A spray nozzle hangs below a drone's motor pod on a tube 16 mm in diameter. Design what joins the tube to the pod.

Datum: the pod's axis, on the underside of the rotor guard; z up. The guard is 3 mm thick with an 8.4 mm central hole. It has four steel sleeves with a 3.2 mm bore, on a 13.5 mm radius at 45 degrees. Above it the pod's lid has M3 threads in line with the sleeves, 7 mm deep, and an 8 mm locating hole from z = 3 to 6.

Screwdriver holes on a 33 mm radius must stay clear. The tube must be bare below z = −45.5, where the slot for a hose begins in its side. The nozzle's tip is at z = −287, and crop may drag it sideways with 20 N. It is wetted by spray daily. Quantity: 600 a year.

Dragging crop puts about 20 N x 287 mm = 5.7 N m on the flange, so I give the tube a long seat and the flange a wide footing. The tube is bonded into a blind bore, 16.1 mm across and 35.5 mm deep, that ends at z = −44. This leaves 1.5 mm of bare tube above the hose's slot; a socket 2 mm longer would cover the slot's top 0.5 mm. The wall is 1.95 mm, and at the top of the bore the drag gives about 12 MPa.

The flange is 34 mm across and 3 mm thick, well inside the screwdriver holes. Four 3.4 mm holes pass M3 x 12 screws, which go through the guard's sleeves and 6 mm into the lid. Their heads clear the 20 mm body by 0.75 mm.

A 7.94 mm pilot rises through the guard and 2.5 mm into the lid's hole, so the lid centres the rod and the plastic guard doesn't.

Everything but the screw holes is round, so it is turned from 6061 and anodised against the spray.

CAD program (CadQuery, mm):

```python
"""Rod socket."""

import cadquery as cq

ARM_Z = 468
SLIP = 0.1
CLEAR = {3: 3.4, 4: 4.5, 5: 5.5, 6: 6.4, 8: 8.4}  # clearance holes
LID_BOSS_R = 17
LID_BOSS_Z = -26.5
GUARD_SCREW_R = 13.5
ROD_PILOT = (8, 3)
GUARD_T = 3
GUARD_Z = LID_BOSS_Z - GUARD_T
ROD_D = 16
ROD_L = 202
NOZZLE_Z, FERRULE_SEAT, ROD_FLANGE_T = 216, 12, 3
ROD_SEAT = NOZZLE_Z + FERRULE_SEAT + ROD_L - ARM_Z - GUARD_Z
PILOT_R, PILOT_TOP = ROD_PILOT[0] / 2 - 0.03, GUARD_T + ROD_PILOT[1] - 0.5
ROD_SOCKET_TURNED = [((ROD_D + SLIP) / 2 + 0.4, -44), (9.6, -44), (10, -43.6), (10, -ROD_FLANGE_T), (LID_BOSS_R - 0.3, -ROD_FLANGE_T), (LID_BOSS_R, 0.3 - ROD_FLANGE_T), (LID_BOSS_R, 0),
                     (PILOT_R, 0), (PILOT_R, PILOT_TOP - 0.5), (PILOT_R - 0.5, PILOT_TOP), (0, PILOT_TOP), (0, ROD_SEAT), ((ROD_D + SLIP) / 2, ROD_SEAT), ((ROD_D + SLIP) / 2, -43.6)]  # ends 1.5 above the hose's slot

socket = (
    cq.Workplane("XZ")
    .polyline(ROD_SOCKET_TURNED)
    .close()
    .revolve(360, (0, 0, 0), (0, 1, 0))
)
guard_holes = (
    cq.Workplane("XY")
    .polarArray(GUARD_SCREW_R, 45, 360, 4)
    .circle(CLEAR[3] / 2)
    .extrude(-ROD_FLANGE_T)
)

result = socket.cut(guard_holes)
```
